Paint and air for a robot's spray gun run forward inside the forearm, and must come out through the top of its round housing. This part turns both lines upward. Datum: the forearm's axis, at the station of the two outlets.

- Two hoses arrive from the rear, with M12 × 1.5 unions.
- Two swivel elbows, M12 × 1.5, leave upward at 19 mm either side of the middle.
- The housing's inside radius here is 113 mm. It slides on from the front once this part is in place, before the elbows; its rear opening, which passes over this part, has an inside radius of 106.3 mm.
- Valves below reach up to 56 mm above the axis.
- Two upright side plates have inner faces 62 mm apart, each with two 5.5 mm holes 68 mm above the axis and 8 mm ahead of and behind the station. The plates need a firm tie here.
- Paint and air at up to 6 bar, kept apart. Passages must be easy to flush.
- 50 a year.

The side plates need a tie just where the hoses must turn, so one solid block does both. It fills the full 62 mm between the plates, and two M5 screws enter each end.

Each line is two drillings that meet at a right angle: a port from the rear at 81 mm height, and an 8 mm bore from the top port down to it. The bore ends just below the inlet's centre, which leaves little room for paint to settle.

The block stands from 62 to 101 mm above the axis, 6 mm over the valves and about 7 mm inside the housing at its upper corners. The housing's rear opening is what limits the height: those corners lie 105.7 mm from the axis, and pass through it with only about 0.6 mm to spare, so the block must not grow taller. The side screws sit low, which keeps 4.5 mm of metal between them and the inlet threads. At 6 bar strength is no question, so I mill it from 6061, 32 mm long, and anodise it with the threads masked.

The model, in build123d:

```python
"""Hose block. Turns paint and air up through the shell, and ties the side plates"""

import math
from build123d import *

PITCH = {3: 0.5, 4: 0.7, 5: 0.8, 6: 1, 8: 1.25, 10: 1.5, 12: 1.75, 16: 2, 20: 2.5}
PORT = (12, 1.5)
POINT = math.tan(math.radians(20)) / 2  # height of a drill's point for each mm of its diameter
SIDE_Y = 31  # inner faces of the wrist's side plates
NIPPLE_X, NIPPLE_Y, HOSE_BLOCK_Z, HOSE_BLOCK_TOP, HOSE_PORT_Z = 645, 19, 62, 101, 81
HOSE_BLOCK_SCREWS = [(NIPPLE_X - 8, 68), (NIPPLE_X + 8, 68)]
UP = (0, 0, 1)
LEFT = (0, 1, 0)
RIGHT = (0, -1, 0)
AHEAD = (1, 0, 0)
BACK = (-1, 0, 0)


def on(point, way=UP, x=None):
    """A place at point whose z looks along way."""
    return Plane(origin=point, z_dir=way, x_dir=x or (UP if abs(way[0]) > 1e-9 else AHEAD)).location


def spots(points, z=0, way=UP):
    return [on((x, y, z), way) for x, y in points]


def side_spots(points, y):
    return [on((x, y, z), LEFT if y > 0 else RIGHT) for x, z in points]


def outline(corners, plane=Plane.XY):
    """A sketch through corners (x, y) or (x, y, radius)."""
    with BuildSketch(plane) as sketch:
        Polygon(*[c[:2] for c in corners], align=None)
        for x, y, radius in (c for c in corners if len(c) > 2):
            fillet(sketch.vertices().sort_by_distance((x, y, 0))[0], radius)
    return sketch.sketch


def half_section(*corners):
    """The section of a round piece through corners (diameter, z) or (diameter, z, chamfer)."""
    points = [Vector(c[0] / 2, c[1]) for c in corners]
    path = []
    for k, (corner, point) in enumerate(zip(corners, points)):
        beside = (points[k - 1], points[(k + 1) % len(points)])
        path += [point + (p - point).normalized() * corner[2] for p in beside] if len(corner) > 2 else [point]
    return outline([(p.X, p.Y) for p in path], Plane.XZ)


def sink(places, *corners):
    """Cuts a round form at each place."""
    with BuildPart() as cutter:
        revolve(half_section(*corners), Axis.Z)
    with Locations(*places):
        add(cutter.part, mode=Mode.SUBTRACT)


def holes(places, d, depth):
    sink(places, (0, 0), (d, 0), (d, -depth), (0, -depth - POINT * d))


def tapped(places, size, depth, pitch=None):
    """Blind threads, drilled three pitches deeper."""
    pitch = pitch or PITCH[size]
    core, floor = round(size - pitch + 0.01, 1), depth + 3 * pitch
    sink(places, (0, 0), (size, 0), (size, -depth), (core, -depth), (core, -floor), (0, -floor - POINT * core))


def ports(places, port):
    tapped(places, port[0], port[0] - 0.5, port[1])


def block(x0, x1, y0, y1, z0, z1, mode=Mode.ADD):
    with Locations(((x0 + x1) / 2, (y0 + y1) / 2, (z0 + z1) / 2)):
        Box(abs(x1 - x0), abs(y1 - y0), abs(z1 - z0), mode=mode)


HOSE_INLETS = [on((-16, y, HOSE_PORT_Z), BACK) for y in (-NIPPLE_Y, NIPPLE_Y)]
HOSE_OUTLETS = spots([(0, -NIPPLE_Y), (0, NIPPLE_Y)], HOSE_BLOCK_TOP)

with BuildPart() as part:
    block(-16, 16, -SIDE_Y, SIDE_Y, HOSE_BLOCK_Z, HOSE_BLOCK_TOP)
    ports(HOSE_INLETS + HOSE_OUTLETS, PORT)
    holes(HOSE_OUTLETS, 8, HOSE_BLOCK_TOP - HOSE_PORT_Z + 2)
    for y in (-SIDE_Y, SIDE_Y):
        tapped(side_spots([(x - NIPPLE_X, z) for x, z in HOSE_BLOCK_SCREWS], y), 5, 9)

result = part.part
```
